A gearmotor's mounting plate slides up and down in its slots to set how deep a pinion meshes with its rack. This part ties an upright M12 stud to the plate. The plate's face is the datum: two M8 threads enter it on a level line, 32 mm apart, through 10 mm of steel, and the stud stands midway between them with its axis 11 mm out. The gear housing passes about 16.5 mm below the line of the threads, and the plate's top edge is 19 mm above it.

The rack pushes the plate away from itself with 2.4 kN at peak, up or down according to the side it lies on. The gearmotor's own weight, about 40 kg, hangs on the stud as well. Coolant reaches the part. 400 a year are called for.

A plain block does this job, so it is milled from flat bar and blackened. C45 holds a thread well under a load that comes and goes.

The block is 50 mm wide, 22 mm deep and 14 mm high. The depth puts the stud in the middle, 11 mm from the plate. The height gives the M12 thread 14 mm of engagement and leaves about 9.5 mm to the housing below.

Two 9 mm cross holes, 16 mm either side of the stud, take the M8 bolts. They leave 5.5 mm of metal to the M12 thread, 4.5 mm at the ends and 2.5 mm above and below. With the rack above, its push and the weight make 2.4 + 0.4 = 2.8 kN. The offset load tips the block with 2.8 kN × 11 mm = 31 Nm. Over the 7 mm from bolt line to edge that pulls about 4.4 kN, shared by two bolts, well within M8.

CAD program (CadQuery, mm):

```python
"""Adjuster lug.

The origin is on the stud's axis at the block's underside, and z is up. The plate's face lies at x = 11, the line of its threads at z = 7.
LUG_Z is the height of the underside above the gearmotor's shaft.
"""

import cadquery as cq

CLEAR = {3: 3.4, 4: 4.5, 5: 5.5, 6: 6.6, 8: 9, 10: 11, 12: 13, 16: 17}
LUG = (22, 50, 14)
LUG_Z = 79
LUG_HOLE_Y = 16
LUG_HOLES = [(side * LUG_HOLE_Y, LUG_Z + LUG[2] / 2) for side in (1, -1)]

lug = (
    cq.Workplane("XY")
    .box(*LUG, centered=(True, True, False))
    .faces(">Z")
    .workplane(origin=(0, 0, 0))
    .hole(12)
)
lug = lug.cut(
    cq.Workplane("YZ")
    .pushPoints([(y, z - LUG_Z) for y, z in LUG_HOLES])
    .circle(CLEAR[8] / 2)
    .extrude(LUG[0] / 2, both=True)
)

result = lug
```
